Design the journal on which a tap's gooseneck turns; z = 0 is the top of the column. Above it the gooseneck, a brushed 304 tube of 27 mm with a 25 mm bore, is welded on at z = 1.5. Below it lies a steel socket of 24 mm bore with its floor at z = -28.8, where a hose sleeve's 1.2 mm lip must fit under the journal. The journal carries two split bearing rings (21.2 mm inside, 3 mm high), two O-rings of 1.8 mm cord and, at z = -18, the 2.5 mm dog of a screw that stops lift-out; a thrust washer takes the weight at z = 0. A sleeve of 16.8 mm passes up through it, the worst load is 19.3 N·m of tipping, water splashes in, and 50,000 a year are wanted.

Welded to 304 and partly in sight, it is 304, turned from tube. Its running faces and grooves are cut in one chucking, so they share an axis.

A 27 mm collar, 1.5 mm high, continues the gooseneck's outside and rests on the washer. A 24.7 mm pilot above it centres the tube for welding. The journal is 23.4 mm, so the bearing rings touch the socket and the steel doesn't, and it ends at z = -27, which leaves 1.8 mm for the sleeve's lip.

The bearing rings sit at -4.5 and -23.5, near the journal's ends, since their spacing divides the tipping load: 19.3 N·m over 19 mm is 1.0 kN each. All five grooves have one root, 21.2 mm. That squeezes the O-rings 22 percent and leaves a 2.1 mm wall over the 17 mm bore, stressed to 19,300 / 549 = 35 MPa.

The model, in OpenSCAD:

```openscad
// Spigot.

$fn = 96;

TUBE_GAP = 0.15;
SPOUT_D = 27;
SPOUT_WALL = 1;
SPIGOT_L = 27;
SPIGOT_D = 23.4;
SPIGOT_BORE = 17;
SPIGOT_COLLAR = 1.5;
SPIGOT_PILOT = 5;
SPIGOT_GROOVE = 21.2;
// groove middles
GUIDE_Z = [-4.5, -23.5];
SWIVEL_SEAL_Z = [-8.7, -12.6];
KEEPER_Z = -18;
GUIDE_W = 3.2;
SWIVEL_SEAL_W = 2.65;

SPIGOT_TOP = SPIGOT_COLLAR + SPIGOT_PILOT;
PILOT_D = SPOUT_D - 2 * (SPOUT_WALL + TUBE_GAP);
SPIGOT_OUTSIDE = [
    [SPIGOT_D - 1, -SPIGOT_L],
    [SPIGOT_D, 0.5 - SPIGOT_L],
    [SPIGOT_D, 0],
    [SPOUT_D, 0],
    [SPOUT_D, SPIGOT_COLLAR],
    [PILOT_D, SPIGOT_COLLAR],
    [PILOT_D, SPIGOT_TOP]
];
SPIGOT_INSIDE = [
    [SPIGOT_BORE + 3, SPIGOT_TOP],
    [SPIGOT_BORE, SPIGOT_TOP - 1.5],
    [SPIGOT_BORE, 0.5 - SPIGOT_L],
    [SPIGOT_BORE + 1, -SPIGOT_L]
];
SPIGOT_GROOVES = concat(
    [for (z = concat(GUIDE_Z, [KEEPER_Z])) [z, GUIDE_W]],
    [for (z = SWIVEL_SEAL_Z) [z, SWIVEL_SEAL_W]]
);

// Revolves an outline of (diameter, z) about Z.
module spin(outline) {
    rotate_extrude()
        polygon([for (p = outline) [p[0] / 2, p[1]]]);
}

module groove(d, z, width, outer = 50) {
    translate([0, 0, z - width / 2])
        linear_extrude(height = width)
            difference() {
                circle(d = outer);
                circle(d = d);
            }
}

module spigot() {
    difference() {
        spin(concat(SPIGOT_OUTSIDE, SPIGOT_INSIDE));
        for (g = SPIGOT_GROOVES)
            groove(SPIGOT_GROOVE, g[0], g[1]);
    }
}

spigot();
```
